We need the piece that ties the two side rails of a spraying drone together, 1,200 a year, one design for three places. The rails' inner faces are 270 mm apart. Flat plates or cage parts clamp it above and below, 40 mm apart, with upright M4 bolts 92 mm either side of the middle. Each bolt runs in a bonded sleeve of 6 mm outside diameter.

Two of the three also take an M4 bolt through each rail along their own axis. These two stand 134 mm apart between centrelines, and a battery 110 mm deep with 0.5 mm play each side passes between them. It hangs from their upright bolts, about 50 N on each at a 3 g landing. Beside the front and middle pieces a tank wall stands 12.5 mm from the centreline, with a soft pad between. Outdoors, in fertiliser mist.

The load is small: 50 N at 43 mm from the rail is about 2 N m. The neighbours set the section. It must be 40 mm high to meet both clamping faces, and less than 23 mm wide to let the battery past. Standard 40 × 20 × 1.5 mm box in 6063-T6 does both. It leaves 1.5 mm beside the battery's play and 2.5 mm for the tank's pad, and bought threaded inserts fit its open ends for the rail bolts.

It is sawn to 269 mm. The 0.5 mm left at each end takes an insert's flange, so the end bolts have no gap to close. Two upright 6.1 mm holes, 92 mm from the middle, take the sleeves, which keep the bolts from crushing the thin walls. All three places get the same piece, drilled in one jig and then anodised against the fertiliser.

CAD program (build123d, mm):

```python
"""Cross member."""

from build123d import *

BOX = 40
RAIL_WALL = 1.5
RAIL_X = 155
RAIL_IN = RAIL_X - BOX / 2
CROSS_W, CROSS_BOLT_X = 20, 92
CRUSH_HOLE = 6.1


def both_sides(points):
    """The points and their mirror images across x = 0."""
    return [(side * p[0], *p[1:]) for p in points for side in (1, -1)]


CROSS_L = 2 * RAIL_IN - 1


def box_tube(on, width, wall, length):
    with BuildSketch(on, mode=Mode.PRIVATE) as section:
        Rectangle(width, BOX)
        Rectangle(width - 2 * wall, BOX - 2 * wall, mode=Mode.SUBTRACT)
    extrude(section.sketch, length)


def upright_holes(places, d):
    with Locations(*places):
        Cylinder(d / 2, 200, mode=Mode.SUBTRACT)


with BuildPart() as member:
    box_tube(Plane.YZ.offset(-CROSS_L / 2), CROSS_W, RAIL_WALL, CROSS_L)
    upright_holes(both_sides([(CROSS_BOLT_X, 0)]), CRUSH_HOLE)

result = member.part
```
